- Middle gear of a toy motor's reducer: it takes the drive from a worm and passes it to the output gear. The two stages together must give 220:1.
- Datum: its own axis, with z = 0 in the plane of the worm's axis.
- Worm: acetal, single start, module 0.5, 5.5 mm pitch diameter, axis 12.75 mm away and square to this one, 7,100 rpm.
- Output gear: acetal, 66 teeth, module 0.5, 20°, profile shift −0.2, 19.5 mm away, from z 5 to 10.2. It slips at 0.17 N·m.
- It turns on a fixed 2 mm steel pin, between case bosses at z −1.7 and 10.4.
- Greased once for life, in room air.
- 60,000 a year.

The centre distances settle the teeth: 40 for the worm and 12 for the output gear, so 40 × 66/12 = 220. I mould both in one piece, because a joint between them would have to carry 0.17 × 12/66 ≈ 0.03 N·m on a very small diameter.

Both mating gears are acetal, so this one is PA6, to avoid running like on like. PA6 swells as it takes up moisture, so the teeth are thinned by 0.08 mm on the wheel and 0.06 mm on the pinion.

The worm wheel is 2.8 mm wide with straight teeth, which come out of the mould without unscrewing. The pinion runs from z 4.5 to 10.2 and covers the whole output gear. Its profile is shifted by +0.3 to thicken the roots that so few teeth would leave thin. A 7.6 mm collar joins the two and keeps the wheel well below the output gear. The straight 2.08 mm bore leaves about 1.5 mm of wall under the pinion's roots.

CAD program (CadQuery, mm):

```python
"""Idler. Worm wheel and pinion in one."""

import math
import cadquery as cq

FINE = 0.5
IDLER_Z = 12
WORM_WHEEL_Z = 40
IDLER_SHIFT = 0.3
WORM_WHEEL_W = 2.8
TRAIN_TOP = 10.2
CLUTCH_FROM = 5
PIN_PLAY = 0.08
PIN_D = 2


def cos(a):
    return math.cos(math.radians(a))


def sin(a):
    return math.sin(math.radians(a))


def tan(a):
    return math.tan(math.radians(a))


def polar(r, a):
    return r * cos(a), r * sin(a)


def teeth(plane, module, count, shift=0.0, backlash=0.15):
    """Involute outline, 20 degrees, with a tooth on +x; backlash is what this wheel's tooth is thinned by."""
    pitch = module * count / 2
    base, root, tip = pitch * cos(20), pitch + module * (shift - 1.25), pitch + module * (shift + 1)
    start = max(base, root)

    def involute(r):
        a = math.acos(min(base / r, 1))
        return math.tan(a) - a

    def half(r):
        return math.degrees((math.pi / 2 + 2 * shift * tan(20)) / count - backlash / 2 / pitch + involute(pitch) - involute(r))

    step, flank = 360 / count, (start, (start + tip) / 2, tip)
    outline = plane.moveTo(*polar(start, -half(start)))
    for k in range(count):
        rise, fall = ([polar(r, k * step + s * half(r)) for r in flank] for s in (-1, 1))
        outline = outline.threePointArc(rise[1], rise[2]).lineTo(*fall[2]).threePointArc(fall[1], fall[0])
        gap = [(root, half(start)), (root, step - half(start))] if root < start else []
        for r, a in [*gap, (start, step - half(start))]:
            outline = outline.lineTo(*polar(r, k * step + a))
    return outline.close()


def post(diameter, z0, z1, draft=1):
    """A round boss or well with draft: it has that diameter at z0 and widens toward z1."""
    wide = diameter / 2 + abs(z1 - z0) * tan(draft)
    return cq.Workplane(obj=cq.Solid.makeCone(diameter / 2, wide, abs(z1 - z0), cq.Vector(0, 0, z0), cq.Vector(0, 0, z1 - z0)))


wheel = teeth(cq.Workplane("XY"), FINE, WORM_WHEEL_Z, 0, 0.08).extrude(WORM_WHEEL_W / 2, both=True)
pinion = teeth(
    cq.Workplane("XY", origin=(0, 0, CLUTCH_FROM - 0.5)), FINE, IDLER_Z, IDLER_SHIFT, 0.06
).extrude(TRAIN_TOP - CLUTCH_FROM + 0.5)

result = (
    wheel
    .union(post(7.6, CLUTCH_FROM - 0.5, 0))
    .union(pinion)
    .faces(">Z")
    .workplane(origin=(0, 0, TRAIN_TOP))
    .hole(PIN_D + PIN_PLAY)
)
```
